Where a robot's cable harness leaves a hollow joint, it must be held on the joint's axis, so that it twists evenly. We need the piece that holds it there, 4,000 a year.

Take the point where the axis meets the mounting face as zero, with x and y in the face and z away from it. The face has two M5 threads at x 34, y -1.5 and 14.5. The hole round the axis is up to 44 mm across.

The harness is 11 or 13 mm thick. A bought cushioned clip grips it at z 88. The clip's flat band bears on a surface at x 9 that faces the axis, and its M5 screw enters from the harness side at y 14. The harness may be tugged with 50 N during fitting. The place is dry but not heated.

The clip needs an upright surface 88 mm above a flat face, so an L bent once from sheet is enough. I use 3 mm S235, laser-cut and zinc-plated against damp. The upright's near face stands at x 9 and rises to 96 mm. The foot runs outward to x 41, past the mouth of the hole and under both screws.

The width of 30 mm is centred on the screws at y 6.5. A tug of 50 N at 88 mm gives 4,400 N mm; over the full section of 30 × 3 mm, with a modulus of 45 mm³, that is 98 MPa. The foot is weakest across its two 5.5 mm screw holes, where 19 × 3 mm is left: with a modulus of 28.5 mm³, an outward tug gives 154 MPa there, still under the steel's 235.

The clip's screw comes from the harness side, so a 6.4 mm hole at y 14 takes a clinch nut on the back. Nobody then has to hold a loose nut. The bend has an inner radius of 3 mm, equal to the sheet, and the foot's free corners are rounded by 6.

The model, in build123d:

```python
"""Cable bracket. The cable runs along z; the foot lies on z = 0."""

import math
from typing import NamedTuple
from build123d import *

def outline(circles, inset=0):
    """The face within a belt that runs anticlockwise round circles (u, v, r); a negative r makes a hollow."""
    wheels = [(Vector(u, v), r - inset) for u, v, r in circles]
    ways = [math.atan2((b - a).Y, (b - a).X) - math.acos((p - q) / (b - a).length) for (a, p), (b, q) in zip(wheels, wheels[1:] + wheels[:1])]
    spot = lambda k, way: wheels[k][0] + Vector(math.cos(way), math.sin(way)) * wheels[k][1]
    edges = []
    for k, (_, r) in enumerate(wheels):
        turn = (ways[k] - ways[k - 1]) % math.tau - math.tau * (r < 0)
        edges.append(Edge.make_three_point_arc(spot(k, ways[k - 1]), spot(k, ways[k - 1] + turn / 2), spot(k, ways[k])))
        edges.append(Edge.make_line(spot(k, ways[k]), spot((k + 1) % len(wheels), ways[k])))
    return Face(Wire(edges))


def profile(points, on=Plane.XY):
    """Half a section (r, z) about a plane's normal; a third number chamfers that corner."""
    path = []
    for before, point, after in zip(points[-1:] + points[:-1], points, points[1:] + points[:1]):
        here = Vector(point[:2])
        path += [here + (Vector(p[:2]) - here).normalized() * point[2] for p in (before, after)] if len(point) > 2 else [here]
    return on * Face(Wire.make_polygon([(p.X, 0, p.Y) for p in path]))


def facing(way, x=0, y=0, z=0):
    """A plane through (x, y, z) that looks along "+X", "-Y" and so on."""
    normal = [(way[1] == name) * (1 if way[0] == "+" else -1) for name in "XYZ"]
    return Plane((x, y, z), x_dir={"X": (0, 1, 0), "Y": (0, 0, 1), "Z": (1, 0, 0)}[way[1]], z_dir=tuple(normal))


PITCH = {3: 0.5, 4: 0.7, 5: 0.8, 6: 1, 8: 1.25, 10: 1.5, 12: 1.75, 14: 2, 16: 2}
CLEARANCE = {3: 3.4, 4: 4.5, 5: 5.5, 6: 6.6, 8: 9, 10: 11, 12: 13.5, 14: 15.5, 16: 18}
LEAD_IN = 0.5


class Holes(NamedTuple):
    """Like holes that enter at a plane. kind: drill, tap, ream, mill, or seat (a fit with a lead-in)."""
    name: str
    on: Plane
    at: list
    d: float
    depth: float
    kind: str = "drill"
    through: bool = False
    fine: float = 0  # pitch, if not coarse
    way: float = 0  # depth of a passage that goes on from a thread

    @property
    def pitch(self):
        return self.fine or PITCH[self.d]

    @property
    def drilled(self):
        """Depth of the drilled hole under a thread or a reamed fit."""
        return self.way or self.depth + (0 if self.through else 3 * self.pitch if self.kind == "tap" else 2)

    def section(self):
        r, deep = self.d / 2, -self.depth
        mouth = [(r + LEAD_IN, 0), (r, -LEAD_IN)] if self.kind == "seat" else [(r, 0)]
        core = r - self.pitch / 2 if self.kind == "tap" else r - 0.1
        foot = [(core, deep), (core, -self.drilled), (0, -self.drilled)] if self.kind in ("tap", "ream") and not self.through else [(0, deep)]
        return [(0, 0), *mouth, (r, deep), *foot]


def machine(all_holes, pockets=()):
    for pocket in pockets:
        extrude(pocket.on * outline(pocket.circles), -pocket.depth, mode=Mode.SUBTRACT)
    for holes in all_holes:
        tool = Solid.revolve(profile(holes.section()), 360, Axis.Z)
        add([tool.moved(holes.on.location * Pos(u, v)) for u, v in holes.at], mode=Mode.SUBTRACT)


BRACKET_SHEET, BRACKET_WIDTH, BRACKET_FOOT, BRACKET_HEIGHT, BRACKET_ROUND = 3, 30, 32, 96, 6
BRACKET_OFF, BRACKET_ASIDE, BRACKET_NUT, CLINCH_HOLE = 9, 6.5, (14, 88), 6.4  # from the joint's axis
BRACKET_HOLES = [(BRACKET_OFF + 25, BRACKET_ASIDE + side * 8) for side in (-1, 1)]

with BuildPart() as bracket:
    with BuildSketch(Plane.XZ.offset(-BRACKET_ASIDE)) as side:
        t, x = BRACKET_SHEET, BRACKET_OFF
        Polygon((x, 0), (x + BRACKET_FOOT, 0), (x + BRACKET_FOOT, t), (x + t, t), (x + t, BRACKET_HEIGHT), (x, BRACKET_HEIGHT), align=None)
        fillet(side.vertices().sort_by_distance((x + t, t, 0))[0], t)
        fillet(side.vertices().sort_by_distance((x, 0, 0))[0], 2 * t)
    extrude(amount=BRACKET_WIDTH / 2, both=True)
    machine([Holes("nut", facing("+X", x + t), [BRACKET_NUT], CLINCH_HOLE, t, through=True)])
    fillet(bracket.edges().filter_by(Axis.Z).group_by(Axis.X)[-1], BRACKET_ROUND)
    with Locations(*BRACKET_HOLES):
        Hole(CLEARANCE[5] / 2)

result = bracket.part
```
